- Stops a box lid at 110° open and holds it there against a push.
- Datum: the middle of the box's underside; positions are (y toward the hinge, height) in mm.
- Hinge axis at (126.5, 101.8).
- On the lid: a 5 mm rivet at (60, 88) when shut, (136.3, 168.9) when open.
- On the box's side wall: a fixed stud at (20, 86), 7 mm thick, with a 14 mm head and 10 mm of free shank.
- Shut, the stay must fit under the lid at 102.5 and over a switch nut that reaches up to 79 at y = 55.
- Load: 510 N of pull at the open stop.
- Must need no hand to fold it away. Coolant drips, dust.
- 400 a year.

From rivet to stud it is 40 mm with the lid shut and 143 mm with it open. A slotted strip covers that range without a folding joint: it slides over the stud as the lid moves, and the end of the slot is the stop.

The slot is 7.6 mm wide for the 7 mm stud. It ends 146.4 mm from the rivet, exactly where the stud's edge is at 110°. The other end leaves 3.5 mm beyond the stud when shut, so the lid never closes on it.

The strip is 16 mm wide. That passes just above the switch nut and leaves 4.2 mm of metal on each side of the slot. At 2 mm thick, 510 N over both sides is 30 MPa. The 4.5 mm of metal past the slot's end is bent between them. The long, narrow sides hardly stiffen it, so it counts as a beam on free ends, 11.8 mm long, and sees about 220 MPa. 304 yields at about 210 MPa, so as drawn the end has no margin and may stretch under the full load. Before it is cut, the strip must be made 2 mm longer past the slot: 6.5 mm of metal there sees about 107 MPa.

It is flat 304, laser cut, since paint would wear off in the slot. Tumbling smooths the slot's edges. The rivet hole is 5.3 mm, so the stay turns freely.

The part in build123d (millimetres):

```python
"""Lid stay. Its origin is the rivet. The slot runs under the head of a stud on the side wall, and its far end stops the lid."""

import math
from build123d import *

SHEET = 1.5
BOX_L = 246
BOX_H = 104
HINGE_OUT = 3.5
HINGE_H = BOX_H - 1.5 * SHEET
LID_OPEN = 110  # past centre, so its weight keeps it on the stays
STAY_W = 16
STAY_T = 2
STAY_PIVOT = (60, 88)
STAY_SCREW_AT = (20, 86)
STAY_PIN = 5
STAY_PLAY = 0.3
STAY_STUD = (7, 10)
HINGE_AT = Vector(BOX_L / 2 + HINGE_OUT, HINGE_H)
STAY_SHUT = math.dist(STAY_PIVOT, STAY_SCREW_AT)  # from rivet to screw, with the lid shut and open
STAY_OPEN = (HINGE_AT + (Vector(STAY_PIVOT) - HINGE_AT).rotate(Axis.Z, -LID_OPEN) - Vector(STAY_SCREW_AT)).length

near, far = STAY_SHUT - STAY_STUD[0], STAY_OPEN + STAY_STUD[0] / 2
with BuildPart() as stay:
    with BuildSketch():
        with Locations((-STAY_OPEN / 2, 0)):
            SlotCenterToCenter(STAY_OPEN, STAY_W)
        with Locations((-(near + far) / 2, 0)):
            SlotOverall(far - near, STAY_STUD[0] + 2 * STAY_PLAY, mode=Mode.SUBTRACT)
    extrude(amount=STAY_T)
    Hole((STAY_PIN + STAY_PLAY) / 2)

result = stay.part
```
